- Passes the drive from a chain cog into the left rear half shaft of a tricycle.
- Datum: y along the shaft from the vehicle's centre.
- Shaft: 20 mm, with a 6 × 6 × 36 mm key centred at y = 44. The shaft starts at y = 1; a circlip sits at y = 78.
- Cog: 2 mm thick, bore 38.2 mm, centred at y = 30. It wears and gets replaced.
- The cog bolts to a steel flange, 6 mm thick, bore 38.2 mm, from y = 31 to 37. The flange stays on the carrier for good and must run true.
- Load: 97 N·m, with a chain pull of 2,170 N.
- The carrier must not wander along the shaft.
- Open to spray. 10,000 a year.

The carrier is a turned sleeve with three steps. A 38 mm seat centres cog and flange, a 40 mm collar behind it gives the flange a face to stand against, and the rest is 36 mm. Since the flange is welded on, the steel is S355, which welds well and is not hardened.

The key sets the length. At the shaft's surface 97 N·m is 9.7 kN. The key bears on the carrier over about 2.5 mm of height and 30 mm of straight flank, so the pressure is 129 MPa. To hold the whole key the sleeve runs from y = 24 to 64, clear of the circlip.

The bore is reamed to 20.03 mm, so that the cog runs true, and the keyway is broached right through. Over the keyway 5.2 mm of wall remains. An M6 set screw at y = 53, a quarter turn from the key, stops sideways movement. Black zinc protects it.

The model, in CadQuery:

```python
"""Cog carrier. z runs outward along the shaft from the middle of the cog, so z = 0 is the brief's y = 30."""

import cadquery as cq

TOOTH_T = 2
COG_FLANGE_T = 6
COG_SEAT = 38
AXLE_D = 20
COG_KEY = (6, 36)
CARRIER_FROM, CARRIER_TO, CARRIER_SCREW, CARRIER_BORE, CARRIER_D = -6, 34, 23, 20.03, 36


def keyway_top(bore, key):
    return bore / 2 + key[0] / 2 - 0.2


seat_end = TOOTH_T / 2 + COG_FLANGE_T
collar_end = 13

# The turned body: cog seat, collar and carrier, bored through, with a chamfer at both ends
body = (
    cq.Workplane("XY", origin=(0, 0, CARRIER_FROM))
    .circle(COG_SEAT / 2)
    .extrude(seat_end - CARRIER_FROM)
    .faces(">Z")
    .workplane()
    .circle(40 / 2)
    .extrude(collar_end - seat_end)
    .faces(">Z")
    .workplane()
    .circle(CARRIER_D / 2)
    .extrude(CARRIER_TO - collar_end)
    .faces(">Z")
    .workplane()
    .hole(CARRIER_BORE)
    .faces("<Z or >Z")
    .edges()
    .chamfer(0.5)
)

keyway = cq.Workplane("XY").box(
    keyway_top(AXLE_D, COG_KEY), COG_KEY[0], 2 * CARRIER_TO, centered=(False, True, True)
)
screw_hole = cq.Workplane("XZ", origin=(0, 0, CARRIER_SCREW)).circle(6 / 2).extrude(-21)

result = body.cut(keyway).cut(screw_hole)
```
